- Closes a vane air motor from behind, holds its rear bearing and brings in the air, 4 to 8 bar.
- Zero is the joint with the front half, on the shaft's axis. Angles count from the middle of the divider, anticlockwise as seen on this half's joint face. The vane is 4.5 mm thick and its middle stops about 53° either side of 0°. The divider's flanks stand 88° apart, each set to lie flat on the vane's side if the vane came to 44°.
- The vane and seal need radius 16 mm and 8 mm of depth behind the joint. The hub is 12 mm; a seal's foot, 3.6 mm wide, reaches 9 mm from the axis at 0°. The seal's 1 mm bead lies in a groove of the front half and presses on the joint face, in a ring of radius 17.4 mm and along 0° from the foot to that ring.
- The bearing, 6 × 15 × 5 mm, starts 9.5 mm behind the joint. The 8 mm shaft ends 9 mm behind it.
- Six M3 cap screws enter from behind at radius 20.3 mm: 45°, 90°, 135°, 225°, 270°, 315°. 2 mm pins stand 4 mm out of the front half at 0° and 160°.
- Two M3 air fittings, one for each end of the chamber, reached from behind.
- Room: 23 mm behind the joint, 24 mm from the axis at 0°. Make 1,000 a year.

Bearing seat, bore and outside share one axis, so this half is turned from 6061. Chamber, air channels and screw seats are milled, and the running faces hard anodised.

It is 46 mm across and 14.5 mm long, which ends flush with the bearing. The seat is 14.988 mm, a press fit. A 0.5 mm relief lets only the outer ring meet the shoulder.

The air ports stand in the solid divider at radius 11.5 mm, 19° either side of its middle. Each has an M3 thread 4.5 mm deep and a 2.5 mm bore to the joint. There a 2.2 mm channel leads to its end of the chamber. The channels are open at the joint, so they are milled from the same side as the chamber, and the front half closes them.

Six open seats, 4 mm deep, sink the screw heads. The joint face is otherwise flat for the bead of the seal.

The part in build123d (millimetres):

```python
"""Rear housing. Z runs forward along the shaft's axis, with the joint at Z = -12; X points at 0°, the middle of the divider."""

from math import cos, radians, sin
from build123d import *

LEAD = 0.3
SEAT_FIT = 0.012
FLOAT = 0.01
CLEAR = {2: 2.4, 3: 3.4, 4: 4.5, 5: 5.5}  # clearance holes
DRIVE_BEARING = (6, 15, 5)
MOTOR_D = 46
MOTOR_REAR = -26.5
SPLIT, CHAMBER_R, CHAMBER_W, CHAMBER_CORNER, DIVIDER_ANGLE = -12, 16, 16, 1.8, 44
SHAFT_HOLE = 8.4
RING_RELIEF, END_FLOAT = 12, 0.5  # room for a bearing's inner ring, across and deep
HUB_D = 12
HUB_GAP = 0.2
VANE_T = 4.5
WIPER_GROOVE = 3.4
WIPER_DEPTH = 3
WIPER_CORNER = 1.6
BOLT_R, SCALLOP_W, SCALLOP_DEPTH, MOTOR_BEVEL = 20.3, 6, 4, 0.8
DOWEL_D = 2
DOWEL_DEPTH = 4.5
DOWEL_ANGLES = (0, 160)
PORT_R, PORT_ANGLE, PORT_D, PORT_TAP, CHANNEL = 11.5, 19, 2.5, 4.5, 2.2  # M3 air ports
REAR_SHOULDER = MOTOR_REAR + DRIVE_BEARING[2]
ON_BASE = (Align.CENTER, Align.CENTER, Align.MIN)
CUT = Mode.SUBTRACT


def circle_point(radius, angle):
    return (radius * cos(radians(angle)), radius * sin(radians(angle)))


BOLTS = [circle_point(BOLT_R, a) for a in (45, 135, 225, 315)]  # angles count from X, the middle of the divider
CLOSING_SCREWS = [circle_point(BOLT_R, a) for a in (90, 270)]
MOTOR_DOWELS = [circle_point(BOLT_R, a) for a in DOWEL_ANGLES]
PORTS = [circle_point(PORT_R, a) for a in (-PORT_ANGLE, PORT_ANGLE)]


def step(diameter, start, end, mode=Mode.ADD):
    """A turned step or a bore along Z."""
    with Locations((0, 0, min(start, end))):
        Cylinder(diameter / 2, abs(end - start), align=ON_BASE, mode=mode)


def hole(diameter, depth, at, into, point=True):
    """A hole from a point on a face, along a direction; a blind one ends in the drill's point."""
    with Locations(Location(Plane(at, z_dir=into))):
        step(diameter, 0, depth, CUT)
        if point:
            with Locations((0, 0, depth)):
                Cone(diameter / 2, 0, 0.3 * diameter, align=ON_BASE, mode=CUT)


def rims(part, *circles):
    """The round edges of the given (diameter, z)."""
    return [e for e in part.edges().filter_by(GeomType.CIRCLE) for d, z in circles if abs(2 * e.radius - d) < 1e-3 and abs(e.arc_center.Z - z) < 1e-3]


def corners(sketch, *points):
    return [sketch.vertices().sort_by_distance((*p, 0))[0] for p in points]


def chamber():
    """The room that the vane sweeps, with the divider between its two ends and the groove for the hub's wiper; its mouth stays sharp, as the lips cross the joint"""
    apex = VANE_T / 2 / sin(radians(DIVIDER_ANGLE))
    tips = [(apex + x, y) for x, y in (circle_point(2 * CHAMBER_R, a) for a in (-DIVIDER_ANGLE, DIVIDER_ANGLE))]
    with BuildSketch() as room:
        Circle(CHAMBER_R)
        Polygon((apex, 0), *tips, align=None, mode=CUT)
        fillet(corners(room, *tips), CHAMBER_CORNER)
        Circle(HUB_D / 2 + HUB_GAP)
        RectangleRounded(HUB_D / 2 + WIPER_DEPTH, WIPER_GROOVE, WIPER_CORNER, align=(Align.MIN, Align.CENTER))
    return room.sketch


def channels():
    """The air's way from each port into its end of the chamber"""
    with BuildSketch() as ways:
        for (x, y), way in zip(PORTS, (-1, 1)):
            dx, dy = circle_point(PORT_R / 2.5, way * (90 + DIVIDER_ANGLE))
            SlotCenterPoint((x + dx / 2, y + dy / 2), (x, y), CHANNEL)
    return ways.sketch


def scallops():
    with BuildSketch() as heads:
        for x, y in (*BOLTS, *CLOSING_SCREWS):
            outward = 1 + SCALLOP_W / 2 / BOLT_R
            SlotCenterPoint((x * outward, y * outward), (x, y), SCALLOP_W)
    return heads.sketch


seat = DRIVE_BEARING[1] - SEAT_FIT
with BuildPart() as housing:
    step(MOTOR_D, MOTOR_REAR, SPLIT)
    step(SHAFT_HOLE, MOTOR_REAR, SPLIT, CUT)
    step(seat, MOTOR_REAR, REAR_SHOULDER, CUT)
    step(RING_RELIEF, REAR_SHOULDER, REAR_SHOULDER + END_FLOAT, CUT)  # only the bearing's outer ring meets the shoulder
    chamfer(rims(housing, (MOTOR_D, SPLIT), (seat, MOTOR_REAR)), LEAD)
    chamfer(rims(housing, (MOTOR_D, MOTOR_REAR)), MOTOR_BEVEL)
    extrude(Pos(Z=SPLIT) * chamber(), CHAMBER_W / 2, dir=(0, 0, -1), mode=CUT)
    extrude(Pos(Z=SPLIT) * channels(), CHANNEL, dir=(0, 0, -1), mode=CUT)
    with Locations(*PORTS):  # M3 air ports
        step(PORT_D, MOTOR_REAR, SPLIT, CUT)
        step(3, MOTOR_REAR, MOTOR_REAR + PORT_TAP, CUT)
    with Locations(*BOLTS, *CLOSING_SCREWS):
        step(CLEAR[3], MOTOR_REAR, SPLIT, CUT)
    extrude(Pos(Z=MOTOR_REAR) * scallops(), SCALLOP_DEPTH, dir=(0, 0, 1), mode=CUT)
    for at in MOTOR_DOWELS:
        hole(DOWEL_D + FLOAT, DOWEL_DEPTH + 1, (*at, SPLIT), (0, 0, -1))

result = housing.part
```
